Holds the video board of a toy drone on the floor of its shell.

- Board: 30 x 19 mm, 2.4 g, with a flat underside. It gets warm.
- Datum: the board's centre, x forward.
- Shell floor: flat up to x = 11.3, where it begins to rise.
- Cooling slots in the floor, 13 mm long across the craft: the nearest edges are at x = -12.5 and x = 15.9. They must stay open.
- Height: the board and its parts take 2.3 mm of the 3.2 mm below the battery, which slides past above.
- Load: about 5 N in a hard landing, in any direction.
- No tools or screws reach the board once it is in. 30,000 a year.

Only 0.9 mm is left for the pad and the gap to the battery, so it has to be thin. I take 0.5 mm foam with adhesive on both faces, which leaves 0.4 mm under the passing battery. Screws would need bosses and heads that this height doesn't have.

The floor sets the length. At 22 mm, centred under the board, the pad ends 0.3 mm before the floor begins to rise and 1.5 mm short of the rear slots. It is 14 mm wide, so the board's edges overhang and air can reach them.

The landing load is no problem: 5 N over 308 mm² is under 0.02 MPa. The foam also evens out small bumps in the moulded floor. A die cuts the plain rectangle with 0.8 mm corners.

The part in FreeCAD (millimetres):

```python
"""Video pad."""

import FreeCAD as App
import Part
from FreeCAD import Vector

FOAM_R = 0.8
VIDEO_PAD = (22, 14, 0.5)

pad = Part.makeBox(*VIDEO_PAD, Vector(-VIDEO_PAD[0] / 2, -VIDEO_PAD[1] / 2, 0))
upright = [e for e in pad.Edges if e.BoundBox.ZLength > VIDEO_PAD[2] / 2]
pad = pad.makeFillet(FOAM_R, upright)

result = pad
Part.show(result)
```
